A plastic tank lid, 320 mm long and 8 mm thick, is pressed on a foam seal by two bars, one along each long side. Each bar is pulled down at its ends by two upright M6 rods. With 100 tanks a year that makes 200 bars.

Take the middle of the lid's top face as datum. The rods stand 172 mm either side, outside the lid, and end 33 mm above it. A lock nut on each, level with the lid's top, stops the bar; a wing nut, 8 mm high, draws it down by hand. The lid has M6 threads 127 mm either side, so that bar and lid lift off together over the rods. Allow 500 N of seal force per bar, spread over 288 mm. It must not bow by more than 1 mm, or the seal opens in the middle. Disinfectant fog gets everywhere.

Stiffness settles this one. A square tube, 20 × 20 × 2 mm, has a second moment of (20⁴ − 16⁴) / 12 = 7,870 mm⁴. With the load on the middle 288 mm of the 344 mm between the rods, it bows 500 × (8 × 344³ − 4 × 344 × 288² + 288³) / (384 × 69,000 × 7,870) = 0.56 mm, a little over half of what is allowed. The stress is about 30 MPa, which 6063-T6 hardly notices.

At 20 mm high, the bar leaves 13 mm of rod above it, enough for the wing nut. It is 368 mm long, so 12 mm of tube remains past each rod's centre.

The tube is sawn to length, drilled in a jig and powder coated against the fog. Holes of 7 mm at the rods give 1 mm of play, so the lid drops on without jamming; those for the lid's screws are 6.6 mm.

The model, in CadQuery:

```python
"""Lid bar. Spreads the pull of two tie rods along the lid.

The origin is the middle of the bar's underside, which lies on the lid 98 mm to one side of the brief's datum.
"""

import cadquery as cq

SIDES = (1, -1)  # left, right
CLEAR = {3: 3.4, 4: 4.5, 5: 5.5, 6: 6.6, 8: 9, 10: 11}  # clearance holes
TIE_X = 172
TIE_HOLE = 7
LID_SCREW_X = 127
LID_BAR = (20, 2, 368)

side, wall, length = LID_BAR
bar = (
    cq.Workplane("YZ", origin=(0, 0, side / 2))
    .rect(side, side)
    .rect(side - 2 * wall, side - 2 * wall)
    .extrude(length / 2, both=True)
    .faces(">Z")
    .workplane(origin=(0, 0, side))
    .pushPoints([(s * LID_SCREW_X, 0) for s in SIDES])
    .hole(CLEAR[6])
    .pushPoints([(s * TIE_X, 0) for s in SIDES])
    .hole(TIE_HOLE)
)

result = bar
```
